A mower's free-turning front wheel is 100 mm across and made from two equal pieces, joined for good at the wheel's middle plane. Design this piece. Two wheels per mower make 80,000 pieces a year.

From the middle plane outward: a 608 bearing (22 x 7 mm) sits in each piece at 12 to 19 mm. It runs on a 7.94 mm rod, which is straight to 25 mm and then bends away. A pin and a lock washer on the rod need room at 19 to 21 mm, within 15 mm diameter. A rubber tyre, 33 mm wide in all and 87 mm in bore at its edges, is stretched over both pieces and must not creep off sideways.

In the worst case one wheel carries the mower's whole 80 N. It rolls through wet grass, grit and fertiliser.

Two equal pieces need only one mould, so each must centre its twin. Three tongues stand 2.5 mm past the joint and slip inside the other piece's rim. The joint is then welded ultrasonically. Two flat faces would weld poorly, as a ridge must melt first. So the rim's face has a pointed ridge 0.5 mm high and 1 mm wide, only in the three gaps between ribs that hold a tongue. The twin is welded on with its tongues in the other three gaps, so each ridge meets a flat face.

PP shrugs off water and fertiliser. It damps ultrasound, so the weld has to be tested. The piece is a hub, a dished disc and a rim, all 2 to 3 mm thick, with six 1.3 mm ribs between hub and rim.

The bearing seat tapers slightly, from 21.9 to 21.7 mm, so the bearing presses in against a shoulder at 12 mm. The hub ends at 22 mm, before the rod's bend, and its open mouth leaves room for pin and washer.

The rim is 88.3 mm across at the tyre's edge, so the tyre is stretched by 1.3 mm. At 16.5 mm a flange stands 2.35 mm above the rim and keeps the tyre from walking off.

CAD program (build123d, mm):

```python
"""Caster half."""

import math
from build123d import *

def flare(z0, z1, draft):
    return abs(z1 - z0) * math.tan(math.radians(draft))


def outline(corners, z=0.0, grow=0.0):
    """A level wire through corners (x, y, radius), anticlockwise, set outward by grow."""
    points, edges, ends = [Vector(c[0], c[1], z) for c in corners], [], []
    for k, corner in enumerate(corners):
        a, b = (points[k] - points[k - 1]).normalized(), (points[(k + 1) % len(points)] - points[k]).normalized()
        out = Vector(a.Y + b.Y, -a.X - b.X) / (1 + a.dot(b))
        p, turn = points[k] + out * grow, math.atan2(a.cross(b).Z, a.dot(b))
        r = max(corner[2] + math.copysign(1, turn) * grow, 0.4) if len(corner) > 2 and corner[2] else 0
        reach = r * math.tan(abs(turn) / 2)
        ends.append((p - a * reach, p - out.normalized() * math.copysign(r / math.cos(turn / 2) - r, turn), p + b * reach, r))
    for (start, middle, end, r), following in zip(ends, ends[1:] + ends[:1]):
        edges += [Edge.make_three_point_arc(start, middle, end)] if r else []
        edges.append(Edge.make_line(end, following[0]))
    return Wire(edges)


def prism(corners, z0, z1, draft=1.0, grow=0.0):
    return Solid.make_loft([outline(corners, z0, grow), outline(corners, z1, grow + flare(z0, z1, draft))], ruled=True)


def rib(a, b, z0, z1, thick=1.6, draft=0.6):
    a, b = Vector(*a[:2]), Vector(*b[:2])
    side = (b - a).normalized().cross(Vector(0, 0, 1)) * thick / 2
    return prism([(p.X, p.Y) for p in (a + side, b + side, b - side, a - side)], z0, z1, draft)


def turned(profile, at=(0, 0)):
    """A profile (radius, z) revolved about an upright axis."""
    face = Face(Wire.make_polygon([(at[0] + r, at[1], z) for r, z in profile]))
    return Solid.revolve(face, 360, Axis((at[0], at[1], 0), (0, 0, 1)))


def lengthwise(solid):
    """A feature drawn in (x, z) with its height along -y."""
    return Plane.XZ * solid


def around(solid, count, first=0.0):
    return [solid.rotate(Axis.Z, first + 360 * k / count) for k in range(count)]


CASTER_SEAT = 21.8
CASTER_HALF, CASTER_BEARING_Z, CASTER_RIM_R, TYRE_HALF = 22, 12, 44, 16.5

r, z = CASTER_RIM_R, CASTER_BEARING_Z
with BuildPart() as half:
    add(turned([(9.7, 0), (12, 0), (12.2, z - 1.5), (13.4, z - 0.5), (13.6, CASTER_HALF - 2.5), (30, CASTER_HALF - 3.3), (r - 2.9, TYRE_HALF + 0.4), (r - 2.4, 0), (r - 0.15, 0), (r + 0.15, TYRE_HALF), (r + 2.5, TYRE_HALF),
                (r + 2.48, TYRE_HALF + 1.2), (r - 1.5, TYRE_HALF + 3), (30, CASTER_HALF - 0.8), (13.5, CASTER_HALF), (11.4, CASTER_HALF), (CASTER_SEAT / 2 + 0.055, CASTER_HALF - 1), (CASTER_SEAT / 2 - 0.03, z), (9.5, z)]))
    web = lengthwise(prism([(11.5, 1), (r - 1.5, 1), (r - 1.5, TYRE_HALF + 1.5), (30, CASTER_HALF - 2), (12.2, CASTER_HALF - 1.5), (12.2, z - 1), (11.5, z - 1)], -2, 2, 0))
    add(around(rib((11, 0), (r, 0), 0, CASTER_HALF, 1.3) & web, 6))
    add(around(rib((r - 6, 0), (r - 2.55, 0), -2.5, TYRE_HALF + 1.2, 1.2).fuse(rib((r - 5, 0), (r - 1.5, 0), 0, TYRE_HALF + 1.2, 1.2)), 3, 20))  # tongues that centre the other half
    # Ridges that melt in the weld, 0.5 high and 1 wide at the rim's face, only in the gaps that hold a tongue
    add(around(turned([(r - 2.3, 0.5), (r - 1.3, -0.5), (r - 0.3, 0.5)]) & prism([(0, 0), (60, 3), (33, 51)], -1, 1), 3))

result = half.part
```
